Cables cross the floor and the hood of a clean-room machine in open trays. This one covers the short straight runs, of about 700 mm.

What it must do:
- Hold four cables side by side without crossing. The outer ones lie 52 apart, centre to centre, and the thickest is 12 across.
- Let the bundle be tied down on the way.
- Be welded by its underside to stainless sheet 1.5 to 3 mm thick.
- Let cables be laid in from above after welding, and be easy to wipe out.
- In the hood it lies between filter units that are 145 apart.

Three go into each machine, so 60 are made a year.

Cables 52 apart and up to 12 thick need about 64 of width. I fold a channel 80 wide and 50 high from 1.5 mm 304 sheet, which leaves 77 inside. It also leaves 65 of the 145 between the filter units free.

The top stays open, so finished cables with their plugs can be laid in. The 1.5 mm sheet welds well to the thin decks, and 304 on 304 does not rust at the joint.

The length is 730, cut square. Halfway along, a small slot is cut through the fold on each side, and each wall has a second slot straight above the first, 8 long and from 10 to 16 above the underside. The lower slots alone would not let the bundle be tied down: the floor lies flat on the sheet it is welded to, so no cable tie passes beneath it, and one led round the outside of the 50 high walls lets a 12 thick cable lift by about 35. With both, a tie runs under the cables, out through the lower slots and back over the cables through the upper ones, so no loose tie mount is needed. On a tie 1.3 thick, the top of a 12 thick cable is 1.5 + 1.3 + 12 = 14.8 up, so the tie, drawn down to 10 at the walls, presses on it. If all the cables are thinner than about 7, they keep the difference as play. The slots are in the flat blank, so the laser cuts them with the outline and only two folds remain.

The part in build123d (millimetres):

```python
"""Short tray."""

from build123d import *

def span(size, middle=0):
    return (middle - size / 2, middle + size / 2)


def grid(xs, ys, zs=0):
    """All points of those coordinates; each is a number or several."""
    xs, ys, zs = (v if isinstance(v, (tuple, list)) else (v,) for v in (xs, ys, zs))
    return [(x, y, z) for x in xs for y in ys for z in zs]


def row(count, pitch, middle=0):
    return [middle + pitch * (k - (count - 1) / 2) for k in range(count)]


SKIN = 1.5
SMALL_TRAY = (80, 50)
TRAY_LENGTHS = {"Long tray": 2500, "Side tray": 1970, "Middle tray": 1280, "Short tray": 730, "Long wide tray": 1560, "Short wide tray": 760}
ADD, CUT = Mode.ADD, Mode.SUBTRACT


def block(xs, ys, zs, r=0, about=Axis.Z, mode=ADD):
    """A box between limits, its edges along one axis rounded."""
    (x0, x1), (y0, y1), (z0, z1) = sorted(xs), sorted(ys), sorted(zs)
    box = Solid.make_box(x1 - x0, y1 - y0, z1 - z0, Plane((x0, y0, z0)))
    add(box.fillet(r, box.edges().filter_by(about)) if r else box, mode=mode)


def folded(outside, t, plane, limits, r=None):
    """Sheet bent along an outside line of square corners that all turn left; the inside radius is r, or one thickness."""
    points, r = [Vector(*p) for p in outside], r or t
    lefts = [Vector(-(b - a).Y, (b - a).X).normalized() * t for a, b in zip(points, points[1:])]
    inside = [points[0] + lefts[0], *(p + a + b for p, a, b in zip(points[1:], lefts, lefts[1:])), points[-1] + lefts[-1]]
    with BuildSketch(plane.offset(limits[0]), mode=Mode.PRIVATE) as section:
        with BuildLine():
            Polyline(*points, *inside[::-1], close=True)
        make_face()
        for corners, radius in ((inside[1:-1], r), (points[1:-1], r + t)):
            fillet([v for v in section.vertices() if any((Vector(v) - c).length < 1e-6 for c in corners)], radius)
    extrude(section.sketch, limits[1] - limits[0], dir=plane.z_dir)


section = SMALL_TRAY
length = TRAY_LENGTHS["Short tray"]

half, height = section[0] / 2, section[1]
with BuildPart() as tray:
    folded([(-half, height), (-half, 0), (half, 0), (half, height)], SKIN, Plane.YZ, span(length))
    for x, y, _ in grid(row(length // 600, 600), span(section[0])):
        for zs in ((0, 6), (10, 16)):  # a cable tie goes out under the cables and comes back over them
            block(span(8, x), span(12, y), zs, mode=CUT)

result = tray.part
```
